- Rotating cap of a drone's outrunner motor: joins magnets, shaft and propeller. 8,500 rpm, 4.5 N of thrust, 0.07 N m.
- Heights from the top of the fixed motor housing, on the shaft's axis.
- Magnet ring: 23.6 mm across, upper end at 5.4.
- Shaft: 3.03 mm at its press fit, from a 4.2 mm collar at 5.4 up to 10.2.
- Propeller hub: sits at 8.2, with a 6.05 mm centring bore. Two M2 screws lie 13 mm apart on a line through the axis. Its four 3.2 mm air holes are 5.4 mm from the axis along one direction and 4.6 mm along the other, the latter being the screws' line.
- The bell must stay above 0 and within 28 mm across: with the front arms folded, the battery's catches come to 14.4 mm from the shaft's axis.
- The windings inside need moving air.
- Yearly need: 120,000.

Any offset between shaft hole and magnet seat shakes the aircraft at 142 turns a second. Turning lets both be cut in one chucking, so they share one axis. Aluminium 6061-T6 keeps the rotating mass low and takes M2 threads.

The ring's seat is 23.64 mm, a close gap for adhesive, inside a skirt 26 mm across and about 1.2 mm thick. The skirt ends 0.5 mm above the housing. The web is 2.8 mm thick, enough for the two propeller threads.

A spigot 6 mm across rises 2 mm from the web. It centres the hub, and it lengthens the shaft's press fit to 4.8 mm, which steadies the joint against tilting. Four 3.2 mm vents line up with the hub's holes, so air can pass over the windings. The outer edge has a 2 mm bevel.

The part in build123d (millimetres):

```python
"""Motor bell."""

import math
from build123d import *

DRAFT = 0.6
RING_D = 23.6
BELL_D, BELL_Z, BELL_WEB, BELL_TOP, BELL_BEVEL = 26, 0.5, 5.4, 8.2, 2
BELL_VENT, BELL_VENTS = 3.2, [(s * 5.4, t * 4.6) for s in (1, -1) for t in (1, -1)]
BELL_BORE, LEAD_IN = RING_D + 0.04, 0.3
SPIGOT_D, SPIGOT_H = 6, 2
SHAFT_D = 3
HUB_SCREW = 6.5
SUB = Mode.SUBTRACT
PLANES = {"x": lambda at: Plane.YZ.offset(at), "y": lambda at: Plane.XZ.offset(-at), "z": lambda at: Plane.XY.offset(at)}


def slope(degrees):
    return math.tan(math.radians(degrees))


def outline_edges(points, plane, inset):
    """Lines and arcs round the points, with their corner radii, moved inward by inset."""
    spots = [Vector(p[0], p[1]) for p in points]
    turn = math.copysign(1, sum(a.cross(b).Z for a, b in zip(spots, spots[1:] + spots[:1])))
    corners = []
    for k, (spot, point) in enumerate(zip(spots, points)):
        a, b = (spot - spots[k - 1]).normalized(), (spots[(k + 1) % len(spots)] - spot).normalized()
        na, nb = Vector(-a.Y, a.X) * turn, Vector(-b.Y, b.X) * turn
        tip = spot + (na + nb) * (inset / (1 + na.dot(nb)))
        if len(point) < 3 or not point[2]:
            corners.append([tip])
            continue
        radius = max(point[2] - inset * math.copysign(1, a.cross(b).Z * turn), 0.2)
        half = math.acos(a.dot(b)) / 2
        leg = radius * math.tan(half)
        corners.append([tip - a * leg, tip + (b - a).normalized() * radius * (1 / math.cos(half) - 1), tip + b * leg])
    edges = []
    for corner, following in zip(corners, corners[1:] + corners[:1]):
        if len(corner) == 3:
            edges.append(Edge.make_three_point_arc(*map(plane.from_local_coords, corner)))
        edges.append(Edge.make_line(*map(plane.from_local_coords, (corner[-1], following[0]))))
    return edges


def outline(points, plane=Plane.XY, inset=0.0):
    return Wire(outline_edges(points, plane, inset))


class Boss(BasePartObject):
    """A round boss from its root a to its tip b, where it is d across."""

    def __init__(self, d, a, b, axis="z", draft=DRAFT, mode=Mode.ADD):
        start = PLANES[axis](a).origin
        plane, length = Plane(start, z_dir=PLANES[axis](b).origin - start), abs(b - a)
        solid = Solid.make_cone(d / 2 + length * slope(draft), d / 2, length, plane) if draft else Solid.make_cylinder(d / 2, length, plane)
        super().__init__(solid, mode=mode)


class Bore(Boss):
    """A hole from its mouth a to its floor b, where it is d across."""

    def __init__(self, d, a, b, axis="z", draft=0):
        super().__init__(d, a, b, axis, draft, SUB)


class Turned(BasePartObject):
    """A (radius, z) outline revolved about z."""

    def __init__(self, points, mode=Mode.ADD):
        super().__init__(Solid.revolve(Face(outline(points, Plane.XZ)), 360, Axis.Z), mode=mode)


top = BELL_TOP + SPIGOT_H
with BuildPart() as part:
    Turned([(SHAFT_D / 2, BELL_WEB), (BELL_BORE / 2, BELL_WEB), (BELL_BORE / 2, BELL_Z + LEAD_IN), (BELL_BORE / 2 + LEAD_IN, BELL_Z), (BELL_D / 2, BELL_Z),
            (BELL_D / 2, BELL_TOP - BELL_BEVEL), (BELL_D / 2 - BELL_BEVEL, BELL_TOP),
            (SPIGOT_D / 2, BELL_TOP), (SPIGOT_D / 2, top - 0.3), (SPIGOT_D / 2 - 0.3, top), (SHAFT_D / 2, top)])
    with GridLocations(0, 2 * HUB_SCREW, 1, 2):
        Bore(2, BELL_WEB, BELL_TOP)  # M2
    with Locations(*BELL_VENTS):
        Bore(BELL_VENT, BELL_WEB, BELL_TOP)

result = part.part
```
